Joins two neighbouring AA cells in series at the end of a toy's battery bay. Measure from the bay's floor, its end wall and the line midway between the two cells.

- Cell axes are 7.6 mm to each side and 7.15 mm above the floor.
- One cell touches the contact with its plus pole. At the other a soldered coil spring, 6.8 mm inside and 8 mm outside, presses with about 5 N.
- The plate stands in a slot against the end wall: 27.4 mm wide at the floor and slightly wider above, 1.0 mm thick. Lips cover 2 mm of each edge.
- In the middle the slot goes on through the floor, 5.6 mm wide. The floor is 1.5 mm thick, with 12 mm free below.
- Current is 0.6 A running and 1.5 A at starts.
- It is pushed in by hand, and must stay put when cells are changed.
- 400,000 a year.

At 400,000 a year a progressive die makes this in one pass from 0.3 mm brass strip, which conducts well, takes solder and is still springy. Nickel plating keeps the contact faces clean.

The plate is 27.5 mm wide and 12 mm high. That is 0.1 mm wider than the slot at the floor, so over about the last 5 mm of the push its edges bite up to 0.05 mm into the bay's plastic at each side. It must be pushed right down, or the barb doesn't open. Two embossed buttons, 1 mm high, stand on the cell axes. One meets a plus pole. The other, 5.5 mm across its foot, stands in the 6.8 mm bore of the spring, but leaves it 0.65 mm of play each way. The spring clears the lip beside it by only about 0.2 mm, so a soldering jig must hold it within 0.1 mm of the cell's axis, or it can catch on the lip as the contact is pushed in.

Thin strip would rattle in a 1 mm slot. Two dimples 0.8 mm high bring it to 1.1 mm near the edges, so it wedges behind the lips.

A 5 mm tab goes down through the floor. From it a barb 2 mm wide and 7 mm long is lanced out by 8.5 degrees. Its tip springs open about 0.2 mm below the floor and stands 1.3 mm out, past the edge of the 1 mm slot, so the contact can't be pulled up again.

The part in CadQuery (millimetres):

```python
"""Bridge contact."""

import math
import cadquery as cq


def sin(angle):
    return math.sin(math.radians(angle))


def cos(angle):
    return math.cos(math.radians(angle))


def tan(angle):
    return math.tan(math.radians(angle))


WALL = 1.5
CELL_D = 14.3
CELL_PITCH = 15.2
STRIP, CONTACT_W, CONTACT_H, BUTTON_D, BUTTON_H = 0.3, 12.3, 12, 3.5, 1
DIMPLE_D = 0.8
DIMPLE_H = 0.8
DIMPLE_AT = 3
TAB_W, TAB_LONG, BARB_W, BARB_LONG, BARB_RISE = 5, 11.5, 2, 7, 8.5  # through the bay's floor, with a lanced barb that springs out under it
BARB_AT = -WALL - 0.15 - BARB_LONG / 2


def peg(d, z0, z1, draft=0.5):
    """A round peg, or the pin that cores a hole: d across at z0, narrowing toward z1 by the draft."""
    long = z1 - z0
    return cq.Workplane(obj=cq.Solid.makeCone(d / 2, d / 2 - long * tan(draft), long, cq.Vector(0, 0, z0)))


def sideways(points, wide=140):
    """An outline of (Y, Z) drawn right across along X."""
    return cq.Workplane("YZ").polyline(points).close().extrude(wide / 2, both=True)


def contact_outline(bridge):
    """The contact in the flat: its lower edge (Y = 0) stands on the bay's floor, its back (Z = 0) against the end wall, and its tab goes down through the floor."""
    w = (CONTACT_W + CELL_PITCH * bridge) / 2
    t = TAB_W / 2
    tab = [(-t, 0), (-t, 1 - TAB_LONG), (1 - t, -TAB_LONG), (t - 1, -TAB_LONG), (t, 1 - TAB_LONG), (t, 0)]
    return [(-w, 1), (-w + 0.5, 0), *tab, (w - 0.5, 0), (w, 1), (w, CONTACT_H), (-w, CONTACT_H)]


def contact_forms(bridge):
    """Place, top diameter and height of each emboss: a button for each cell, and two dimples that wedge the plate in its slot."""
    edge = (CONTACT_W + CELL_PITCH * bridge) / 2 - 1.8
    return [*(((x, CELL_D / 2), BUTTON_D, BUTTON_H) for x in ((-CELL_PITCH / 2, CELL_PITCH / 2) if bridge else (0,))), *(((x, DIMPLE_AT), DIMPLE_D, DIMPLE_H) for x in (-edge, edge))]


bridge = True

part = cq.Workplane("XY").polyline(contact_outline(bridge)).close().extrude(STRIP)
for (x, y), d, high in contact_forms(bridge):
    part = part.union(peg(d + 2 * high, STRIP, STRIP + high, 45).translate((x, y, 0)))
    part = part.cut(peg(d + 2 * high, 0, high, 45).translate((x, y, 0)))

part = part.cut(cq.Workplane("XY").box(BARB_W, BARB_LONG, 2).translate((0, BARB_AT, 0)))
root = BARB_AT - BARB_LONG / 2
y, z = root + BARB_LONG * cos(BARB_RISE), BARB_LONG * sin(BARB_RISE)
part = part.union(sideways([(root, 0), (y, z), (y, z + STRIP), (root, STRIP)], BARB_W - 0.04))

result = part
```
